Each suspension strut of a small tracked vehicle is an oil damper with a coil spring round it. One end of the spring needs an adjustable seat, so that the fitter can set ride height.

Requirements:
- It travels on the damper's M24 x 1.5 outside thread and is slipped on over a damper end 22 mm across.
- It seats and centres springs of 27 mm bore, in 5.5 or 7 mm wire.
- The spring pushes with up to 1.9 kN.
- It is turned by hand tool with the spring under load, and must be reachable from any side.
- The strut lies between plates 48.5 mm apart.
- Outdoors, wet and muddy.
- 240 a year.

The larger spring is 27 + 2 x 7 = 41 mm across, so a 42 mm ring carries the whole coil and still turns between plates 48.5 mm apart. A boss of 26.7 mm, 4 mm high, centres either spring with 0.15 mm to spare all round.

The thread runs through body and boss, 16 mm in all. With half the thread cylinder in shear, 1.9 kN gives about 3 MPa, so aluminium is ample. I turn it from 6061 bar and anodise it against the wet.

Four 4 mm holes in the rim take a pin spanner, so one is always within reach. They are 5 mm deep plus the drill's point, and leave 2.8 mm of the 9 mm wall before the thread. The body is 12 mm thick, which leaves 4 mm of rim on each side of a hole.

The model, in FreeCAD:

```python
"""Preload ring."""

import FreeCAD as App
import Part
from FreeCAD import Vector

EDGE = 0.5
STRUT_D = 24
RING_WIDTH = 12
SPRING_BORE = 27


def half_section(points):
    corners = [Vector(r, 0, z) for r, z in points]
    return Part.Face(Part.makePolygon(corners + corners[:1]))


def make_preload_ring():
    bore_r, ring_r, spigot_r = STRUT_D / 2, 42 / 2, (SPRING_BORE - 0.3) / 2
    top = RING_WIDTH + 4
    ring = half_section([
        (bore_r, 0),
        (ring_r - EDGE, 0),
        (ring_r, EDGE),
        (ring_r, RING_WIDTH - EDGE),
        (ring_r - EDGE, RING_WIDTH),
        (spigot_r, RING_WIDTH),
        (spigot_r, top - EDGE),
        (spigot_r - EDGE, top),
        (bore_r, top),
    ]).revolve(Vector(0, 0, 0), Vector(0, 0, 1), 360)

    # for a pin spanner
    hole = half_section([(0, 1), (2, 1), (2, -5), (0, -6.2)]).revolve(Vector(0, 0, 0), Vector(0, 0, 1), 360)
    hole.Placement = App.Placement(Vector(ring_r, 0, RING_WIDTH / 2), App.Rotation(Vector(0, 1, 0), 90))
    holes = [hole.rotated(Vector(0, 0, 0), Vector(0, 0, 1), angle) for angle in (45, 135, 225, 315)]
    return ring.cut(holes)


result = make_preload_ring()
Part.show(result)
```
